This housing holds the motor of a robot's wrist joint and ties its gear to the arm. Distances run back from its front face. There a 50 mm gear ring is clamped by eight M3 screws on a 44 mm circle, entering 5.9 mm, and centred by two 2 mm dowels on the same circle; an O-ring, 37 × 0.6, seals this face. A 21 × 4 mm ball bearing starts at 1.3 mm. The stator, 38 mm across and 10 long, starts at 8.5 mm, and its windings stand 3.3 mm out at both ends. A rear plate closes the housing at 23.5 mm, with four M2 screws on a 42 mm circle, unevenly spaced at 0, 75, 180 and 285°. Outside is the link's 50 mm bore, with eight radial M2.5 screws 3 mm from the front, the first at 0°. Peak torque is 28 N m, and the stator's heat must get out. 900 are needed a year.

Bearing, stator and rear plate must share one axis, so this is a turned cup with its inner seats bored in one clamping. The material is 7075: it carries heat from the stator, and it is strong in the short M3 threads.

Outside it is 49.96 mm, a sliding fit in the link. The stator is bonded in a 38.06 mm bore against a shoulder, and about 6 mm of wall round it takes up the heat. The same bore runs through to the rear and centres the rear plate. The front wall is 4 mm thick; it holds the bearing in a 21 mm seat behind a 0.8 mm lip, and leaves 0.7 mm to the windings.

The M3 threads lie midway between the O-ring's recess and the rim. At 3.2 kN each, they hold 8 × 3,200 × 0.15 × 0.022 = 84 N m. The radial threads stand between them and carry 28 / 0.025 / 8 = 140 N each.

The model, in CadQuery:

```python
"""Small motor housing. Its front face lies at z = 37.5, and z runs to the rear."""

import math
import cadquery as cq

PLAY, SLIP, BOND = 0.04, 0.025, 0.06  # on diameter: pilots; ground and bored seats; the stators' seats


class Small:
    """Cartridge of J4 to J6. z runs from the output face to the board"""
    body = 50
    radial_z, radial_count, radial_start, radial_screw = 40.5, 8, 0, (2.5, 6)
    spline_to = 37.5
    gear_circle, gear_count, gear_screw, gear_seat = 44, 8, (3, 35), 8.4
    oring = (37, 0.6)
    bearing, front_bearing, wall_to = (15, 21, 4), 38.8, 42
    stator, stack_from = 38, 46
    pilot, housing_to, plate_to = 38 + BOND, 61, 64
    plate_circle, plate_angles, plate_screw, plate_sink = 42, (0, 75, 180, 285), (2, 8), 0  # uneven: the heads key the cartridge in its link, and leave the standoffs room to turn


GEAR_START = 22.5
PITCH = {2: 0.4, 2.5: 0.45, 3: 0.5}


def polar(radius, angle):
    return radius * math.cos(math.radians(angle)), radius * math.sin(math.radians(angle))


def tapped(places, d, length, below=False):
    """Threads for screws that go in by length, entered from above or from below."""
    depth, thread = round(length + 3.6 * PITCH[d], 1), round(length + 1.7 * PITCH[d], 1)
    way = 1 if below else -1
    core = places.circle((d - PITCH[d]) / 2).extrude(way * depth)
    return places.circle(d / 2).extrude(way * thread).union(core)


def chamfered(points):
    """Corners (r, z); a third number is the chamfer there."""
    out = []
    for before, here, after in zip(points[-1:] + points[:-1], points, points[1:] + points[:1]):
        for other in (before, after) if len(here) > 2 else ():
            share = here[2] / math.dist(here[:2], other[:2])
            out.append((here[0] + (other[0] - here[0]) * share, here[1] + (other[1] - here[1]) * share))
        if len(here) == 2:
            out.append(here)
    return out


def motor_housing_profile(j):
    r, bore, seat = (j.body - PLAY) / 2, (j.stator + BOND) / 2, (j.bearing[1] + SLIP) / 2
    gland, floor, room = j.oring[0] / 2 + j.oring[1], j.spline_to + 0.8 * j.oring[1], j.stator / 2 - 1.2
    return [(r, j.spline_to, 0.3), (r, j.housing_to, 0.3), (j.pilot / 2, j.housing_to, 0.3),
            (bore, j.stack_from), (room, j.stack_from), (room, j.wall_to), (seat, j.wall_to, 0.3), (seat, j.front_bearing),
            (seat - 1, j.front_bearing), (seat - 1, floor), (gland, floor), (gland, j.spline_to)]


profile = motor_housing_profile(Small)
piece = cq.Workplane("XZ").polyline(chamfered(profile)).close().revolve(360, (0, 0, 0), (0, 1, 0))

front = cq.Workplane("XY", origin=(0, 0, Small.spline_to))
rear = cq.Workplane("XY", origin=(0, 0, Small.housing_to))

gear_places = front.polarArray(Small.gear_circle / 2, GEAR_START, 360, Small.gear_count)
piece = piece.cut(tapped(gear_places, Small.gear_screw[0], Small.gear_seat + Small.gear_screw[1] - Small.spline_to, below=True))

plate_places = rear.pushPoints([polar(Small.plate_circle / 2, angle) for angle in Small.plate_angles])
piece = piece.cut(tapped(plate_places, Small.plate_screw[0], Small.plate_screw[1] + Small.plate_sink + Small.housing_to - Small.plate_to))

radial = tapped(cq.Workplane("YZ", origin=(Small.body / 2, 0, Small.radial_z)), Small.radial_screw[0], 4.2)
for k in range(Small.radial_count):
    piece = piece.cut(radial.rotate((0, 0, 0), (0, 0, 1), Small.radial_start + 360 * k / Small.radial_count))

# Two dowels centre a small circular spline on its motor. They are set in retaining compound, which cures with both rims in one ring gauge.
spline_dowels = front.polarArray(Small.gear_circle / 2, 11.25, 360, 2).circle(2.02 / 2).extrude(4.8)
piece = piece.cut(spline_dowels)

result = piece
```
